- Carries the toothed rim that holds the front wheel's height on a lawn edger.
- Datum: axis of a 16 mm cross shaft that turns through this part.
- The rim is a separate 2 mm steel strip, 49 mm outside radius, welded upright on the outer face. It runs from 14 degrees behind upright to 104 degrees forward.
- The inner face lies on the frame's side wall, which ends 18 mm ahead of the axis and 19 mm above it.
- One M8 bolt into the wall, 39 mm behind the axis.
- A 33 mm disc on the shaft turns close to the outer face.
- Holding torque at the rim: 17 N m.
- Mud and wet grass; 30,000 a year.

The rim reaches well past the end of the frame wall, so a flat plate has to carry it out there and bring the torque back to the wall. It is stamped from 2 mm S355, the same thickness as the rim it is welded to, and zinc plated after welding.

The front is a 49 mm radius sector over exactly the rim's arc. A tail runs 52 mm to the rear for the bolt. The 16.3 mm centre hole locates the plate on the shaft and the 9 mm hole stops it from turning: 17 N m / 0.039 m is about 440 N at the bolt. The tail's corners are rounded, and the outer face is left flat for the turning disc.

The part in CadQuery (millimetres):

```python
"""Notch plate."""

import math
import cadquery as cq

M8_HOLE = 9
SHAFT_D = 16
SHAFT_BORE = SHAFT_D + 0.3
NOTCH_T, NOTCH_R, NOTCH_BOLT = 2, 49, 39
NOTCH_ARC = (-14, 104)


def polar(r, angle):
    return r * math.cos(math.radians(angle)), r * math.sin(math.radians(angle))


start, end = 90 - NOTCH_ARC[1], 90 - NOTCH_ARC[0]

sector = (
    cq.Workplane("XY")
    .lineTo(*polar(NOTCH_R, start))
    .threePointArc(polar(NOTCH_R, (start + end) / 2), polar(NOTCH_R, end))
    .close()
    .extrude(NOTCH_T)
)

# x, y and radius
corners = [(-52, 9, 8), (-52, -16, 8), (8, -18, 20)]
arm = (
    cq.Workplane("XY")
    .polyline([polar(40, end), *[c[:2] for c in corners], polar(40, start)])
    .close()
    .extrude(NOTCH_T)
)
for x, y, r in corners:
    arm = arm.edges(cq.selectors.NearestToPointSelector((x, y, NOTCH_T / 2))).fillet(r)

plate = (
    sector.union(arm)
    .faces(">Z")
    .workplane(origin=(0, 0, 0))
    .hole(SHAFT_BORE)
    .pushPoints([(-NOTCH_BOLT, 0)])
    .hole(M8_HOLE)
)

result = plate
```
